A UAV's camera sits in a tilting drum made of two halves; this is the half that the motor drives. Datum: the drum's centre; x along the tilt axis from the parting plane, lens towards −y, z up.

- Camera: 16 wide (x), 22 × 22 mm, 20 g, centred. Its lens, 15.8 mm across, ends with its window at y −28.5. A sensor board 7 wide and 2 thick sits on its back.
- Tilt motor: rotor 23 mm across, face at x 12, with a centring boss 6 × 1.8 mm and four M2 threads, 3.5 deep, on a 6 mm radius, on the diagonals. Its stator starts at x 18.2.
- A fixed cheek stands at x 19.5, and a fixed roof at z 33.
- The other half joins with 3 × 8 dowels at (y, z) (14, 14) and (−14, −14), and 2.2 mm tapping screws at (0, ±19.5). Its bearing must run true to the motor.
- Landing presses on the drum with 8 N.
- 600 a year.

The half is a thin shell with a camera cradle inside and a motor seat outside, which suits printing in nylon powder. Its outside is a ball of 30 mm radius, cut flat at x 19, with 2 mm walls. A 20 mm rim round the lens runs out to y −29 and so shields the window.

The cradle locates the camera's side from x 4 to 8, with 0.15 mm of play all round, and glue holds the camera there. Nearer the parting plane it is open, because the sensor board reaches 3.5 mm to each side.

The rotor lies in a recess 25 mm across, 1 mm clear all round, since the stator starts inside it. Between rotor and camera a 2 mm wall takes the four screws, and a 19 mm recess hides their heads.

Printed holes would not run true. The rotor's seat is milled, and the 6.02 mm boss seat and the dowel seats are reamed in one jig from the parting plane. The dowels are a press fit at 2.96 mm.

The part in build123d (millimetres):

```python
"""Drum motor half."""

import math
from build123d import *

PLAY, PRINT_PLAY = 0.2, 0.3  # added to the lens's hole; added to the camera's seat
BALL_R = 30
BALL_WALL = 2
DRUM = 19
TILT_MOTOR = (23, 10, 6, 0)
TILT_FROM, TILT_PILOT = 12, (6, 1.8)  # the rotor's face, and its centring boss
CAMERA = (16, 22)
LENS_D = 16
BEZEL = (20, 29)  # round the lens: diameter, face from the ball's centre
BALL_SCREW_Z = 19.5
TRUNNION = (15, 1.5, 12, 8)  # the other half's hollow axle, which carries its bearing: flange, its thickness, collar, and a bore that passes the camera's plug
DOWEL, DOWEL_PLACES = (3, 8), [(14, 14), (-14, -14)]  # between the drum's halves
DRILL_POINT = 118


def block(xs, ys, zs):
    (x0, x1), (y0, y1), (z0, z1) = sorted(xs), sorted(ys), sorted(zs)
    return Solid.make_box(x1 - x0, y1 - y0, z1 - z0, Plane((x0, y0, z0)))


def rod(d, at, way, long):
    return Solid.make_cylinder(d / 2, long, Plane(at, z_dir=way))


def drilled(d, at, way, depth):
    """A drilled hole with its point."""
    point = d / 2 / math.tan(math.radians(DRILL_POINT / 2))
    half = Face(Wire.make_polygon([(0, 0, 0), (d / 2, 0, 0), (d / 2, 0, depth), (0, 0, depth + point)]))
    return Plane(at, z_dir=way) * Solid.revolve(half, 360, Axis.Z)


REAMED = 0.2


def reamed(d, at, way, depth):
    """A hole that is drilled under size, and reamed to 0.5 short of its depth."""
    return [rod(d, at, way, depth - 0.5), drilled(round(d - REAMED, 1), at, way, depth)]


def corners(x, y):
    return [(a * x, b * y) for a, b in ((1, 1), (-1, 1), (-1, -1), (1, -1))]


def on_diagonals(radius):
    return corners(radius / math.sqrt(2), radius / math.sqrt(2))


CLEAR_M2 = 2.4


def ball(radius):
    return Rot(0, 90, 0) * Solid.make_sphere(radius)


def drum_half(side):
    """What both halves of the tilting drum have: shell, camera cradle, lens hole and the bosses of screws and dowels."""
    (wide, high), inner = CAMERA, BALL_R - BALL_WALL
    cradle, seat = high / 2 + BALL_WALL, (high + PRINT_PLAY) / 2
    with BuildPart() as hollow:
        add(ball(inner) & block((-side, side * (DRUM - BALL_WALL)), (-inner, inner), (-inner, inner)))
        add(block((side * 4, side * DRUM), (-cradle, cradle), (-cradle, cradle)), mode=Mode.SUBTRACT)
        add([rod(7, (0, y, z), (side, 0, 0), DRUM) for y, z in ((0, BALL_SCREW_Z), (0, -BALL_SCREW_Z), *DOWEL_PLACES)], mode=Mode.SUBTRACT)
        if side > 0:
            add(rod(ROTOR_SEAT + 2 * BALL_WALL, (TILT_FROM - BALL_WALL, 0, 0), (1, 0, 0), DRUM), mode=Mode.SUBTRACT)
    with BuildPart() as p:
        add([ball(BALL_R), rod(BEZEL[0], (0, 0, 0), (0, -1, 0), BEZEL[1])])
        add(block((0, side * DRUM), (-BALL_R, BALL_R), (-BALL_R, BALL_R)), mode=Mode.INTERSECT)
        add(hollow.part, mode=Mode.SUBTRACT)
        add(block((0, wide / 2 if side > 0 else -wide / 2 - PRINT_PLAY), (-seat, seat), (-seat, seat)), mode=Mode.SUBTRACT)
        recess, floor = (19, TILT_FROM) if side > 0 else (high, DRUM)  # room for screw heads, or for the leads' loop
        add(rod(recess, (0, 0, 0), (side, 0, 0), floor - BALL_WALL), mode=Mode.SUBTRACT)
        add(rod(LENS_D + PLAY, (0, 0, 0), (0, -1, 0), BALL_R), mode=Mode.SUBTRACT)
        for seat in drum_seats(side):
            add(reamed(*seat), mode=Mode.SUBTRACT)
    return p.part


DOWEL_TIGHT, DOWEL_FREE, DOWEL_DEEP, ROTOR_SEAT = DOWEL[0] - 0.04, DOWEL[0] + 0.02, DOWEL[1] / 2 + 1, TILT_MOTOR[0] + 2


def drum_seats(side):
    """Reamed in one jig from the parting face, so that motor and trunnion run true to each other: diameter, mouth, way, depth."""
    way, dowel = Vector(side, 0, 0), DOWEL_TIGHT if side > 0 else DOWEL_FREE
    axle, wall = (TILT_PILOT[0] + 0.02, TILT_FROM) if side > 0 else (TRUNNION[2] + 0.04, DRUM)
    return [*((dowel, Vector(0, y, z), way, DOWEL_DEEP) for y, z in DOWEL_PLACES), (axle, way * (wall - BALL_WALL), way, BALL_WALL + 1)]


with BuildPart() as p:
    add(drum_half(1))
    add(rod(ROTOR_SEAT, (TILT_FROM, 0, 0), (1, 0, 0), DRUM), mode=Mode.SUBTRACT)
    add([rod(CLEAR_M2, (0, y, z), (1, 0, 0), DRUM) for y, z in on_diagonals(TILT_MOTOR[2])], mode=Mode.SUBTRACT)
    add([rod(1.8, (0, 0, z), (1, 0, 0), 7.5) for z in (BALL_SCREW_Z, -BALL_SCREW_Z)], mode=Mode.SUBTRACT)

result = p.part
```
